- The vessel of a straw drinking bottle for cold, still drinks; it must hold at least 1 litre and show the level.
- Heights count from the standing plane, in mm.
- A screw lid fits the neck. Its bore centres the rim at 61.7 across. Its right-hand groove is 65.6 across the root, 1.7 wide there, with 15° flanks and 4.233 pitch; the groove's centre passes the front at 180.6.
- The lid's collar, 70.5 across, ends at 175.5.
- A soft ring in the lid has its sealing bead at 200.5, 59.2 across, and needs 0.5 of squeeze.
- A 9 mm straw hangs on the axis down to 8.
- Ice and a brush need a 50 mm opening.
- Room: 95 across.
- Load: 50 N lifting at the neck, when full. No fizzy drinks; up to 45 °C.
- 200,000 a year.

A see-through vessel with a neck narrower than its body calls for blow moulding, here in clear copolyester from a 33 mm tube. At 89 mm across the blow-up ratio is 2.7, and the body holds 1.04 litres to the brim.

The wall is 1.4 mm. Blown plastic thins in sharp corners, so the heel has a 12.5 mm radius and the shoulder is one long curve. The base is recessed by 1.2 mm, so the pinch-off stays off the table, and a low dome rises in its middle, under the straw.

The neck is 61 mm outside and 58 mm inside. Its rim is trimmed at 201 mm, which gives the ring its 0.5 mm squeeze. The ridge makes two turns, 64.8 mm across, and leaves 0.4 mm over its crest. Its lower flank is steep, at 15°, because that side pulls the lid down; the upper one is 35°. Behind the ridge the wall is hollowed by 0.6 mm, as blowing leaves it.

CAD program (CadQuery, mm):

```python
"""Body."""

from math import radians, tan
import cadquery as cq

BODY_R, BODY_WALL, HEEL_R = 44.5, 1.4, 12.5
SHOULDER = [(BODY_R, 144), (42.4, 157), (36.3, 168)]
STEP_R, STEP_Z, STEP_ROUND = 35.2, 173.5, 3.5
NECK_R = 30.5
FOOT_R, RECESS_R, RECESS_H, DOME_R, DOME_H = 28, 25, 1.2, 11.5, 2.6  # a shallow recess, as the mould has no base plug
THREAD_R, PITCH, TURNS, THREAD_Z = 32.4, 25.4 / 6, 2, 180.5
THREAD_W, FLANK, BACK_FLANK, RUN_ON, HOLLOW_W, HOLLOW_H = 2.6, 15, 35, 10, 1.8, 0.6
DECK_Z, DECK_T = 205, 2.2
GASKET_T = 2
GASKET_BEAD_H = 0.3
GASKET_SQUEEZE = 0.5
NECK_TOP = DECK_Z - DECK_T - GASKET_T - GASKET_BEAD_H + GASKET_SQUEEZE


def near(shape, point):
    """The vertex nearest to the point."""
    return min(shape.Vertices(), key=lambda v: (v.Center() - cq.Vector(*point)).Length)


def thread(root, crest, z, width, rounded=0.25):
    """A right-hand ridge that bears on its steep lower flank. It passes the front at height z, and runs on a little at both ends."""
    z -= PITCH * RUN_ON / 360
    lower, upper = (
        [(r, z + side * (width / 2 - (r - root) * tan(radians(angle)))) for r in (root - 0.3, crest)]
        for side, angle in ((-1, FLANK), (1, BACK_FLANK))
    )
    section = cq.Sketch().polygon([*lower, *upper[::-1], lower[0]]).vertices(">X").fillet(rounded)
    helix = cq.Wire.makeHelix(PITCH, PITCH * (TURNS + RUN_ON / 180), root, center=cq.Vector(0, 0, z))
    return (
        cq.Workplane("XZ")
        .placeSketch(section)
        .sweep(cq.Workplane(obj=helix), isFrenet=True)
        .rotate((0, 0, 0), (0, 0, 1), -90 - RUN_ON)
    )


def body_form(wall=0):
    """The bottle as a solid, less a wall all round; its neck runs on past the rim."""
    top = NECK_TOP + 20
    # the outline runs on past the axis, so that the wall is not taken off there
    outline = (
        cq.Workplane("XY")
        .moveTo(-DOME_R, RECESS_H)
        .threePointArc((0, DOME_H), (DOME_R, RECESS_H))
        .polyline([(RECESS_R, RECESS_H), (FOOT_R, 0), (BODY_R, 0), SHOULDER[0]], includeCurrent=True)
        .threePointArc(*SHOULDER[1:])
        .polyline([(STEP_R, STEP_Z), (NECK_R, STEP_Z), (NECK_R, top), (-DOME_R, top)], includeCurrent=True)
        .close()
        .val()
    )
    for corner, radius in (((DOME_R, RECESS_H), 6), ((RECESS_R, RECESS_H), 5), ((FOOT_R, 0), 5), ((BODY_R, 0), HEEL_R), (SHOULDER[0], 30),
                           (SHOULDER[-1], 5), ((STEP_R, STEP_Z), STEP_ROUND), ((NECK_R, STEP_Z), 1)):
        outline = outline.fillet2D(radius, [near(outline, corner)])
    if wall:
        outline = outline.offset2D(-wall)[0]
    section = cq.Sketch().face(outline).push([(-BODY_R, 0)]).rect(2 * BODY_R, 3 * top, mode="s")
    return cq.Workplane("XZ").placeSketch(section).revolve(360, (0, 0), (0, 1))


outside, inside = body_form(), body_form(BODY_WALL)
ridge = thread(NECK_R, THREAD_R, THREAD_Z, THREAD_W)
hollow = thread(NECK_R - BODY_WALL, NECK_R - BODY_WALL + HOLLOW_H, THREAD_Z, HOLLOW_W)
above_rim = cq.Workplane("XY", origin=(0, 0, NECK_TOP)).box(2 * BODY_R, 2 * BODY_R, 30, centered=(True, True, False))

result = (
    outside
    .cut(inside)
    .cut(above_rim)
    .union(ridge)
    .cut(hollow)  # a blown thread is hollow inside
)
```
